This pinion drives a servo's output gear and serves as an axle for another gear. Datum: the lower bush's thrust face, z = 0.

- Bushes: 3.00 mm bore, chamfered 0.2 mm at the thrust face, 2.1 mm long, below z = 0 and above z = 12.6. Total end play 0.2 mm.
- Output gear: module 0.4, 42 teeth, shift −0.4, 20°, centres 10.6 mm, from z = 3.05 to 9.05. It pushes with 512 N at stall.
- A 3 mm wide wheel sits fast on this part from z = 9.35 to 12.35 and brings 1.2 N·m. Its hole will be cut to suit.
- A separate gear, 2.75 mm long with a 3 mm bore, chamfered 0.2 mm at both ends, spins freely on this part from z = 0. It needs a thrust face above it.

At stall the lower bush takes at most 320 N and the upper 410 N. The output's free play must stay small. We need 5,000 a year.

The tooth count follows from the centres: 53 − 42 = 11, with shift +0.4. At that size a separate axle would leave little metal under the teeth, so pinion and journals are one piece of 16MnCr5. It is turned, hobbed and case-hardened, then journals and wheel seat are ground in one holding.

Journals are 2.985 mm, for 0.015 mm play. The lower one is 4.85 mm long, because it carries the free gear as well as entering the bush. There the bending is 320 N × 3.8 mm / 2.6 mm³, about 470 MPa, which hardened steel bears. Fillets of 0.15 mm ease the shoulders.

At the wheel's end the teeth are shortened to 4.72 mm over 3.05 mm. They press into a matching toothed hole, and the full teeth make the shoulder. The full teeth are 6.35 mm long and cover the 6 mm gear. A 3.6 mm collar, 0.25 mm long, gives the free gear a smooth thrust face.

The part in FreeCAD (millimetres):

```python
"""Third pinion, drawn upside down: z = 0 is the shoulder at the wheel's end, 12.4 above the lower bush's thrust face, and z runs down from there.

The long journal, beyond a thrust collar, carries the free gear.
"""

import math
import FreeCAD as App
import Part
from FreeCAD import Vector

LEAD_IN = 0.3
PRESSURE_ANGLE = 20
THIRD_PINION = (0.4, 11, 0.4, 0.01)  # module, teeth, shift, thinning; thinning gives the backlash
STUB_LEAD = 0.1


def tip_radius(gear):
    module, teeth, shift = gear[:3]
    return module * (teeth / 2 + shift + 1)


def root_radius(gear):
    module, teeth, shift = gear[:3]
    return module * (teeth / 2 + shift - 1.25)


def stub_radius(pinion):
    """The end of a pinion that carries its wheel has its teeth shortened by one module."""
    module, teeth, shift = pinion[:3]
    return module * (teeth / 2 + shift)


DECK = 3.7
CEILING = 16.9
BUSH_BORE = 3
BUSH_SHANK = 1.8
BUSH_FLANGE = (5.5, 0.3)
RUNNING_PLAY = 0.015
GEAR_PLAY = 0.2
GEAR_GAP = 0.3
THIRD_JOURNAL, JOURNAL_FILLET, COLLAR, COLLAR_LENGTH = BUSH_BORE - RUNNING_PLAY, 0.15, 3.6, 0.25
OUTPUT_FACE = 6
FIRST_LENGTH = 2.75
FIRST_Z = DECK + BUSH_FLANGE[1]
THIRD_Z = FIRST_Z + FIRST_LENGTH
OUTPUT_GEAR_Z = THIRD_Z + GEAR_GAP
THIRD_WHEEL_Z = OUTPUT_GEAR_Z + OUTPUT_FACE + GEAR_GAP
THIRD_TOP = CEILING - BUSH_FLANGE[1] - GEAR_PLAY
THIRD_ENDS = DECK - BUSH_SHANK, CEILING + BUSH_SHANK
Z_AXIS = Vector(0, 0, 1)


def polar(radius, angle):
    return Vector(radius * math.cos(math.radians(angle)), radius * math.sin(math.radians(angle)), 0)


def rim(part, z, diameter):
    """The circular edges of that diameter at that height."""
    circles = [e for e in part.Edges if isinstance(e.Curve, Part.Circle)]
    return [e for e in circles if abs(2 * e.Curve.Radius - diameter) < 1e-4 and (e.Curve.Center - Vector(0, 0, z)).Length < 1e-4]


def flank(gear, inner, outer):
    """Points (radius, degrees from the tooth's middle) on one involute flank, from the radius inner or the base circle outward."""
    module, teeth, shift, thinning = gear
    alpha, pitch = math.radians(PRESSURE_ANGLE), module * teeth / 2
    base = pitch * math.cos(alpha)
    half = (module * (math.pi / 2 + 2 * shift * math.tan(alpha)) - thinning) / (2 * pitch) + math.tan(alpha) - alpha
    first, last = (math.sqrt(max((r / base) ** 2 - 1, 0)) for r in (inner, outer))
    rolls = [math.sqrt(first**2 + (last**2 - first**2) * k / 4) for k in range(5)]
    return [(base * math.hypot(1, t), math.degrees(half - t + math.atan(t))) for t in rolls]


def toothed_outline(gear):
    """Involute teeth between root and tip; one tooth lies on +x."""
    inner, outer, step = root_radius(gear), tip_radius(gear), 360 / gear[1]
    side = flank(gear, inner, outer)
    (start, foot), (_, crest) = side[0], side[-1]
    edges = []
    for middle in (k * step for k in range(gear[1])):
        for hand in (-1, 1):
            curve = Part.BSplineCurve()
            curve.interpolate([polar(r, middle + hand * a) for r, a in side])
            edges.append(curve.toShape())
            if start > inner + 1e-6:
                edges.append(Part.makeLine(polar(inner, middle + hand * foot), polar(start, middle + hand * foot)))
        edges.append(Part.makeCircle(outer, Vector(), Z_AXIS, middle - crest, middle + crest))
        edges.append(Part.makeCircle(inner, Vector(), Z_AXIS, middle + foot, middle + step - foot))
    return Part.Face(Part.Wire(Part.sortEdges(edges)[0]))


def end_chamfer(radius, z, size, way):
    """The section that breaks the tips of teeth at an end which faces up (way 1) or down (-1)."""
    points = [
        Vector(radius - 2 * size, 0, z + way * size),
        Vector(radius + size, 0, z - 2 * way * size),
        Vector(radius + size, 0, z + way * size),
    ]
    return Part.Face(Part.makePolygon(points + points[:1]))


def pinion_teeth(gear, length, stub):
    """From z = 0 over the length stub the teeth are shortened, to go into the wheel."""
    teeth = toothed_outline(gear).extrude(Vector(0, 0, length))
    ring = Part.makeCylinder(tip_radius(gear) + 1, stub).cut(Part.makeCylinder(stub_radius(gear), stub))
    teeth = teeth.cut(ring)
    return teeth.cut(end_chamfer(stub_radius(gear), 0, STUB_LEAD, -1).revolve(Vector(), Z_AXIS, 360))


end, start = (THIRD_TOP - z for z in THIRD_ENDS)
collar = THIRD_TOP - THIRD_Z

pinion = Part.makeCylinder(THIRD_JOURNAL / 2, end - start, Vector(0, 0, start))
pinion = pinion.makeChamfer(LEAD_IN, rim(pinion, start, THIRD_JOURNAL) + rim(pinion, end, THIRD_JOURNAL))
pinion = pinion.fuse(Part.makeCylinder(COLLAR / 2, collar))
pinion = pinion.fuse(pinion_teeth(THIRD_PINION, collar - COLLAR_LENGTH, THIRD_TOP - THIRD_WHEEL_Z)).removeSplitter()
pinion = pinion.makeFillet(JOURNAL_FILLET, rim(pinion, 0, THIRD_JOURNAL) + rim(pinion, collar, THIRD_JOURNAL))

result = pinion
Part.show(result)
```
